I need the housing that hangs outside a pool wall and draws off surface water at 6 m³/h. 8,000 a year. Distances are from the opening's centre, outward from the wall's inner face (radius 3200 mm).

- Wall: 143 mm square opening. Twelve 4.8 mm screws come from the pool side, on a 168 mm square at 56 mm pitch, and reach 17 mm out. A gasket puts your face at 3.1 mm.
- Water line: 15 mm up.
- Flap: 135 mm wide; 4.5 mm hinge pins 66.5 mm down and 5.35 mm out, tips at ±73.5 mm. It swings out to 137 mm.
- Basket: rim 160 mm, body 124 mm across and 80 mm deep; lifts straight up.
- Lid: drops on top, centring ring 169 mm across.
- Hose connector, from below: G1½ thread, 44 × 3 mm O-ring under its shoulder, on a neck 44.4 mm across and 4 mm long.

The pool's ledge overhangs to 115 mm. Stay within 350 mm outward. Sun, chlorinated water.

ASA stands sun and pool water, and one injection moulding avoids joints that could leak. Walls are about 3 mm.

A 140 mm square throat leads to a round well. The well's axis is 225 mm out, so the basket's rim begins at 145 mm, clear of the flap at 137 mm and of the ledge above.

The well narrows downward in steps, so a single core forms it: about 171 mm at the top, a seat for the basket 85 mm below centre, a cup 130 mm wide, then the outlet's bore. The O-ring's seat opens downward, so the mould's lower half forms it. A slide forms the throat and the flange's face. The G1½ thread is tapped afterwards, behind a 49.2 mm seat that squeezes the O-ring by 20%.

The flange is curved to the wall. It is cored, so that narrow lands and a ring round each screw press the gasket hard. The screw holes are blind and can't leak outward. The flap's pins lie in slots open at the flange's face, which the gasket closes.

CAD program (FreeCAD, mm):

```python
"""Skimmer body."""

import math

import FreeCAD as App
import Part
from FreeCAD import Vector

R = 3200
WALL_T = 0.6
STUD_BAR_T = 2
FILM = 0.5
STAND_OFF = STUD_BAR_T + FILM
PILOT = 3.8
ROOT = 1
BOSS_D = 9.6
MOUTH = 140
MOUTH_R = 2
FLANGE, FLANGE_DEPTH, SKIN, SCREW_PITCH = 190, 16, 3, 56  # four screws along each side of the flange
WELL_Y, WELL_R, SEAT_Z = -225, 88, -85  # the well lies beyond the flap's reach
CUP_R, CUP_Z, OUTLET_R, OUTLET_Z = 68, -182, 26.7, -206
FLAP_PIN = 4.5
PIN_REACH = 3.5
PIVOT_Y = -66.5
PIPE_D = 47.8
RELIEF = 4
O_SEAT_D = 49.2
FLANGE_SCREWS = [(i * SCREW_PITCH, j * SCREW_PITCH) for i in (-1.5, -0.5, 0.5, 1.5) for j in (-1.5, -0.5, 0.5, 1.5) if 1.5 in (abs(i), abs(j))]
FLANGE_FACE = WALL_T + STAND_OFF
SHOULDER = FLANGE_FACE + FLANGE_DEPTH
ROOF = MOUTH / 2 + SKIN
PIVOT_Z = FLANGE_FACE + FLAP_PIN / 2
SEAL_Z = OUTLET_Z + RELIEF


def turned(outline):
    """An outline of (r, z) turned about z; a third number rounds that corner."""
    points = [Vector(corner[0], 0, corner[1]) for corner in outline]
    edges = []
    last = points[-1]
    for i, corner in enumerate(outline):
        point = points[i]
        if len(corner) == 3:
            radius = corner[2]
            back = (points[i - 1] - point).normalize()
            ahead = (points[(i + 1) % len(points)] - point).normalize()
            half = back.getAngle(ahead) / 2
            reach = radius / math.tan(half)
            start, end = point + back * reach, point + ahead * reach
            middle = point + (back + ahead).normalize() * (radius / math.sin(half) - radius)
            edges.append(Part.LineSegment(last, start).toShape())
            edges.append(Part.Arc(start, middle, end).toShape())
            last = end
        else:
            edges.append(Part.LineSegment(last, point).toShape())
            last = point
    return Part.Face(Part.Wire(edges)).revolve(Vector(0, 0, 0), Vector(0, 0, 1), 360)


def plate(width, height, radius):
    """A thin plate with rounded corners, its top on z = 0."""
    box = Part.makeBox(width, height, 1, Vector(-width / 2, -height / 2, -1))
    upright = [edge for edge in box.Edges if edge.BoundBox.ZLength > 0.5]
    return box.makeFillet(radius, upright)


def drafted(plates, depth, taper):
    """The outlines of the plates' tops, stood up on XZ and drawn out along -y with draft."""
    cores = []
    for face in plates.Faces:
        if face.BoundBox.ZMin > -0.5:
            start = face.OuterWire
            end = start.makeOffset2D(-depth * math.tan(math.radians(taper)), join=2).Wires[0]
            cores.append(Part.makeLoft([start, end.translated(Vector(0, 0, depth))], True))
    return Part.makeCompound(cores).rotated(Vector(0, 0, 0), Vector(1, 0, 0), 90)


def rectangle(width, height, y):
    """The corners of a rectangle centred on (0, y), counterclockwise."""
    return [(-width / 2, y - height / 2), (width / 2, y - height / 2), (width / 2, y + height / 2), (-width / 2, y + height / 2)]


def tapered(outline, depth, taper):
    """A prism from a counterclockwise outline on z = 0, which narrows along z."""
    inset = abs(depth) * math.tan(math.radians(taper))
    near = [Vector(x, y, 0) for x, y in outline]
    count = len(near)
    far = []
    for i, corner in enumerate(near):
        before = (corner - near[i - 1]).normalize()
        after = (near[(i + 1) % count] - corner).normalize()
        far.append(corner + (after - before) * (inset / before.cross(after).z) + Vector(0, 0, depth))
    loops = [near, far] + [[near[i - 1], near[i], far[i], far[i - 1]] for i in range(count)]
    return Part.Solid(Part.Shell([Part.Face(Part.makePolygon(loop + loop[:1])) for loop in loops]))


def well_room():
    top = FLANGE / 2
    return turned([(0, top), (WELL_R - 2.6, top), (WELL_R - 5.8, SEAT_Z, ROOT), (CUP_R - SKIN, SEAT_Z, SKIN), (CUP_R - 5 - SKIN, CUP_Z, SKIN), (0, CUP_Z)]).translated(Vector(0, WELL_Y, 0))


def throat_room():
    return drafted(plate(MOUTH, MOUTH, MOUTH_R), -WELL_Y - WELL_R / 2, 0.5)


def flange_pockets():
    """What is cored from the flange, so that it presses the gasket with narrow lands, and with a ring round each screw."""
    ribs = []
    for i in (-1.5, -0.5, 0.5, 1.5):
        ribs.append(Part.makeBox(1.6, FLANGE, 1, Vector(i * SCREW_PITCH - 0.8, -FLANGE / 2, -1)))
        ribs.append(Part.makeBox(FLANGE, 1.6, 1, Vector(-FLANGE / 2, i * SCREW_PITCH - 0.8, -1)))
    bosses = [Part.makeCylinder(BOSS_D / 2, 1, Vector(x, y, -1)) for x, y in FLANGE_SCREWS]
    # the land goes round the seats of the flap's pins
    land = plate(MOUTH + 2 * PIN_REACH + 2 * SKIN, FLAP_PIN + 2 * SKIN, SKIN).translated(Vector(0, PIVOT_Y, 0))
    pockets = plate(FLANGE - 2 * SKIN, FLANGE - 2 * SKIN, 1)
    pockets = pockets.cut(plate(2 * ROOF, 2 * ROOF, MOUTH_R + SKIN)).cut(land)
    return pockets.cut(ribs).cut(bosses).removeSplitter()


top = FLANGE / 2
body = turned([(0, top), (WELL_R - 0.4, top), (WELL_R, ROOF), (WELL_R - 2.8, SEAT_Z - SKIN, SKIN), (CUP_R, SEAT_Z - SKIN, ROOT), (CUP_R - 5, CUP_Z - SKIN, 2 * SKIN),
               (OUTLET_R + 0.2, CUP_Z - SKIN, ROOT), (OUTLET_R, OUTLET_Z), (0, OUTLET_Z)]).translated(Vector(0, WELL_Y, 0))

flange_t = SHOULDER + SKIN + 1
flange = rectangle(FLANGE + 2, flange_t, -flange_t / 2)
flange_top = tapered(flange, top - ROOF, 1).translated(Vector(0, 0, ROOF))
flange_bottom = tapered(flange, -top - ROOF, 0.55).translated(Vector(0, 0, ROOF))

# the throat
throat = tapered(
    [(-ROOF - 0.8, -FLANGE_FACE), (-ROOF + 1, WELL_Y), (ROOF - 1, WELL_Y), (ROOF + 0.8, -FLANGE_FACE)],
    -2 * ROOF + 0.5,
    0.55,
).translated(Vector(0, 0, ROOF))
body = body.fuse([flange_top, flange_bottom, throat]).removeSplitter()

# all that lies inside the wall's curve
body = body.cut(Part.makeCylinder(R + FLANGE_FACE, 2 * FLANGE, Vector(0, R, -FLANGE)))

# the flange takes the screws in blind holes
body = body.cut(drafted(flange_pockets(), SHOULDER, 0.55))
pilot_r = PILOT / 2 + 0.1
pilot_end_r = pilot_r - SHOULDER * math.tan(math.radians(0.55))
body = body.cut([Part.makeCone(pilot_r, pilot_end_r, SHOULDER, Vector(x, 0, z), Vector(0, -1, 0)) for x, z in FLANGE_SCREWS])
# and is cored behind the pins' seats
pin_core = tapered(rectangle(MOUTH + 2 * PIN_REACH + 0.6, SKIN, PIVOT_Y - 0.2), SHOULDER, 0.55)
body = body.cut(pin_core.rotated(Vector(0, 0, 0), Vector(1, 0, 0), 90))

body = body.cut(throat_room()).cut(well_room())

# seats for the flap's pins, which the gasket closes
pin_r = (FLAP_PIN + 0.5) / 2
pin_x = MOUTH / 2 + PIN_REACH + 0.4
upper, lower = Vector(-pin_x, -PIVOT_Z, PIVOT_Y + pin_r), Vector(-pin_x, -PIVOT_Z, PIVOT_Y - pin_r)
upper_mouth, lower_mouth = Vector(-pin_x, 0, PIVOT_Y + pin_r), Vector(-pin_x, 0, PIVOT_Y - pin_r)
pin_outline = Part.Wire([
    Part.LineSegment(upper_mouth, upper).toShape(),
    Part.Arc(upper, Vector(-pin_x, -PIVOT_Z - pin_r, PIVOT_Y), lower).toShape(),
    Part.LineSegment(lower, lower_mouth).toShape(),
    Part.LineSegment(lower_mouth, upper_mouth).toShape(),
])
pin_seats = Part.Face(pin_outline).extrude(Vector(2 * pin_x, 0, 0))
body = body.cut(pin_seats)

# G1 1/2, behind the O-ring's seat and its lead-in
seat = O_SEAT_D / 2
outlet = turned([(0, OUTLET_Z), (seat + 0.6, OUTLET_Z), (seat + 0.04, OUTLET_Z + 1), (seat, SEAL_Z), (PIPE_D / 2, SEAL_Z), (PIPE_D / 2, CUP_Z), (0, CUP_Z)])
body = body.cut(outlet.translated(Vector(0, WELL_Y, 0)))

result = body
Part.show(result)
```
